Design the rear half of the insulating case of a three-pole 600 V circuit breaker, 76 × 130 mm, flat on a panel. Measure x from the centreline, y from the load end, z from the panel. M4 panel screws pass at x ±12.5, y 9.7 and 120.3. Three pole units, 21 wide on 25 centres, span y 33.7 to 110.5 with undersides at z 2.7. At y 9.7 each pole has a 16 × 14 wire lug resting at z 20.5, screwed from behind with M4; the wire may pull 236 N. A strap 12 wide, its underside at z 23.5, leads from each lug to a trip unit 18.4 wide, which fills y 20.3 to 33.7 and reaches down to z 4.5. At y 120.3 an M6 nut, 10 across flats, lies under a terminal strip at z 23. The front half meets it at z 45, or z 54 below y 28, with 2.9 screws at x ±12.5, y 16.5 and 113.5. Phase barriers slide into both ends at x ±12.5 and ±37.5. A steel frame and a 4 mm shaft cross between the poles. Arcs occur inside. We need 100,000 a year; the mould may have one slide.

Arc, heat and 600 V between lanes call for glass polyester, compression moulded, with 0.6° draft on every room. All the rooms open to the front, so one core forms them. The only slide makes the recesses in the line end.

The outer walls are 1.9 thick and the partitions 3 at the seam. The partitions are notched only where the frame and the shaft cross. The pole rooms taper to 77.0 long at the floor for poles of 76.8, so their ends locate the poles.

Each nut drops into a hexagon 10.3 across and 5.3 deep, which keeps it from turning. The lugs sit in pockets that taper to 16.3 × 14.3 at their shelf, with wells behind for the M4 screws. The back is relieved by 2 at both ends, where feet of 7.6 round the panel screws carry the clamping force straight to the panel.

CAD program (build123d, mm):

```python
"""Base."""

from build123d import *

CUT, DRAFT, PLAY = Mode.SUBTRACT, 0.6, 0.1


def turn(point, angle):
    return Vector(point).rotate(Axis.Z, angle)


WIDTH, LENGTH, PITCH = 76, 130, 25
POLES, WALLS, SIDES = (-PITCH, 0, PITCH), (-PITCH / 2, PITCH / 2), (-1, 1)
FLOOR, SEAM, STEP_Y, STEP_Z = 2.7, 45, 28, 54
END_Y, BACK_RELIEF = 15, 2
TERMINAL_Y = 9.7
PAD_Z = 26
POCKET_W = 17
POCKET_Y = 17
NUT_POCKET = 5.3
SHELF_Z = 17.7
PILOT_RELIEF = 4
PILOT_DEPTH = 14
GROOVE_Y, GROOVE_D, GROOVE_MOUTH = 2.8, 3.8, 2
MOUNT_D = 4.5
SCREW_HOLE = 3.2
PILOT = 2.6
MOUNTS = [(x, y) for y in (TERMINAL_Y, LENGTH - TERMINAL_Y) for x in WALLS]  # M4 panel screws
LOAD_SCREWS, LINE_SCREWS = ([(x, y) for x in WALLS] for y in (16.5, LENGTH - 16.5))
POLE_W = 21
POLE_Y = (38.7, 110.5)
ROTOR = Vector(69, 22)
CRANK = 10
CRANK_OFF = 15
SHAFT_D = 4
LINE_T = 3
LINE_W = 13
LINE_R = 2.4
HEATER_T = 2.5
HEATER_W = 12
HEATER_Y = 23.5
TONGUE_W = 10
HEATER_Z = 4.5
TERMINAL_SCREW = 4
ARMATURE = Vector(POLE_Y[0], 27)
ARMATURE_SPRING_Z = 34
ARMATURE_BACK = -5
RETURN_SPRING_L = 7
LUG_L = 14
LUG_Z = (20.5, 47)
SHAFT = ROTOR + turn((CRANK, 0), CRANK_OFF)
ARMATURE_ENDS = [Vector(ARMATURE.X + ARMATURE_BACK + y, ARMATURE_SPRING_Z) for y in (0, RETURN_SPRING_L)]


def rounded(*corners, r=0, mode=Mode.ADD):
    """Sketches a polygon with corners of radius r; a third number gives a corner its own."""
    points, bends = [Vector(*tuple(c)[:2]) for c in corners], []
    for before, point, after, corner in zip(points[-1:] + points, points, points[1:] + points, corners):
        radius = corner[2] if isinstance(corner, tuple) and len(corner) == 3 else r
        a, b = (before - point).normalized(), (after - point).normalized()
        run, middle = radius * (a + b).length / (a - b).length, radius * (2 / (a - b).length - 1)
        bends.append([point + a * run, point + (a + b).normalized() * middle, point + b * run] if radius else [point])
    with BuildLine(mode=Mode.PRIVATE) as outline:
        for bend, following in zip(bends, bends[1:] + bends):
            if len(bend) > 1:
                ThreePointArc(*bend)
            Line(bend[-1], following[0])
    make_face(outline.edges(), mode=mode)


def drafted(sketch, amount, mode=Mode.ADD, taper=DRAFT):
    """Extrudes a sketch with draft, so that it narrows as it goes."""
    prisms = []
    for face in sketch.faces():
        way = face.normal_at() * amount
        prism = Solid.extrude(face, way)
        flanks = [f for f in prism.faces() if abs(f.normal_at().dot(way)) < 0.001]
        prisms.append(prism.draft(flanks, Plane(face.center(), z_dir=way), taper) if taper else prism)
    add(Part(prisms) if mode == Mode.INTERSECT else prisms, mode=mode)


def pad(width, ys, zs, xs=(0,), mode=Mode.ADD, r=0, taper=DRAFT):
    """Drafted pads or pockets, one at each x, that narrow from the first height to the second."""
    with BuildSketch(Plane.XY.offset(zs[0]), mode=Mode.PRIVATE) as plan:
        for x in xs:
            rounded((x - width / 2, ys[0]), (x + width / 2, ys[0]), (x + width / 2, ys[1]), (x - width / 2, ys[1]), r=r)
    drafted(plan.sketch, zs[1] - zs[0], mode, taper)


def posts(d, places, zs, mode=Mode.ADD, taper=DRAFT):
    """Drafted bosses or holes that narrow from the first height to the second."""
    with BuildSketch(Plane.XY.offset(zs[0]), mode=Mode.PRIVATE) as plan:
        discs(d, *places, mode=Mode.ADD)
    drafted(plan.sketch, zs[1] - zs[0], mode, taper)


def discs(d, *places, mode=CUT):
    with Locations(*places):
        Circle(d / 2, mode=mode)


def about(middle, length):
    return middle - length / 2, middle + length / 2


def far(ys):
    """The same span at the line end."""
    return LENGTH - ys[1], LENGTH - ys[0]


def barrier_grooves(zs):
    """Keyhole grooves for phase barriers, which open out away from the seam."""
    xs = [n * PITCH / 2 for n in (-3, -1, 1, 3)]
    posts(GROOVE_D, [(x, y) for x in xs for y in (GROOVE_Y, LENGTH - GROOVE_Y)], zs, CUT, -DRAFT)
    for ys in ((-1, GROOVE_Y), far((-1, GROOVE_Y))):
        pad(GROOVE_MOUTH, ys, zs, xs, CUT, taper=-DRAFT)


def base_rooms():
    with BuildPart() as rooms:
        pad(POLE_W + 1.2, (19, POLE_Y[0]), (STEP_Z, HEATER_Z - PLAY), POLES)
        pad(POLE_W + 1.2, (ARMATURE_ENDS[0].X - 0.6, POLE_Y[1] + 0.7), (STEP_Z, FLOOR), POLES)  # its ends locate the poles
        pad(2 * PITCH, (44.4, 89.6), (STEP_Z, 30))  # the partitions are notched for the side plates
        pad(2 * PITCH, about(SHAFT.X, SHAFT_D + 3.5), (STEP_Z, 14.5))  # and for the shaft pin
        pad(POCKET_W, about(TERMINAL_Y, LUG_L + 1), (STEP_Z, LUG_Z[0]), POLES)
        pad(HEATER_W + 0.9, (TERMINAL_Y, HEATER_Y), (STEP_Z, PAD_Z - HEATER_T), POLES)
        pad(TONGUE_W + 1, (-2, TERMINAL_Y), (STEP_Z, PAD_Z), POLES)  # wire entries
        pad(POCKET_W + 1, far((-2, POCKET_Y)), (STEP_Z, PAD_Z - LINE_T), POLES, r=2)
        pad(LINE_W + 1.2, (100, POLE_Y[1] + 3.4), (STEP_Z, PAD_Z - LINE_T - LINE_R), POLES)
        pad(19.5, far((-2, 0.8)), (STEP_Z, PAD_Z - LINE_T), POLES)
        nuts = [(x, LENGTH - TERMINAL_Y) for x in POLES]
        with BuildSketch(Plane.XY.offset(PAD_Z - LINE_T), mode=Mode.PRIVATE) as hexagons:
            with Locations(*nuts):
                RegularPolygon(5.15, 6, major_radius=False)  # ISO 4032 M6
        drafted(hexagons.sketch, -NUT_POCKET)
        posts(7, nuts, (PAD_Z - LINE_T, 6))
        for places, face in ((LOAD_SCREWS, STEP_Z), (LINE_SCREWS, SEAM)):
            posts(SCREW_HOLE, places, (face, face - PILOT_RELIEF))
            posts(PILOT, places, (face - PILOT_RELIEF, face - PILOT_DEPTH))
    return rooms.part


def base_recesses():
    with BuildPart() as recesses:
        pad(9, far((-1, 2.5)), (11, 20), POLES, taper=0)
        pad(3, far((-1, 2.5)), (6, 14), [x + s * 7.5 for x in POLES for s in SIDES], taper=0)
    return recesses.part


with BuildPart() as base:
    pad(WIDTH, (0, LENGTH), (STEP_Z, 0))
    barrier_grooves((STEP_Z, 0))
    pad(2 * WIDTH, (STEP_Y - PLAY, 2 * LENGTH), (STEP_Z, SEAM), mode=CUT)
    for ys in ((-1, END_Y), far((-1, END_Y))):
        pad(2 * WIDTH, ys, (0, BACK_RELIEF), mode=CUT)
    posts(7.6, MOUNTS, (BACK_RELIEF, 0))  # feet under the panel screws
    add(base_rooms(), mode=CUT)
    posts(MOUNT_D, MOUNTS, (STEP_Z, 0), CUT, -DRAFT)
    pad(POCKET_W, (2.5, POCKET_Y), (0, SHELF_Z), POLES, CUT, r=2)  # wells of the terminal screws
    posts(TERMINAL_SCREW + 0.5, [(x, TERMINAL_Y) for x in POLES], (SHELF_Z, LUG_Z[0]), CUT)
    add(base_recesses(), mode=CUT)

result = base.part
```
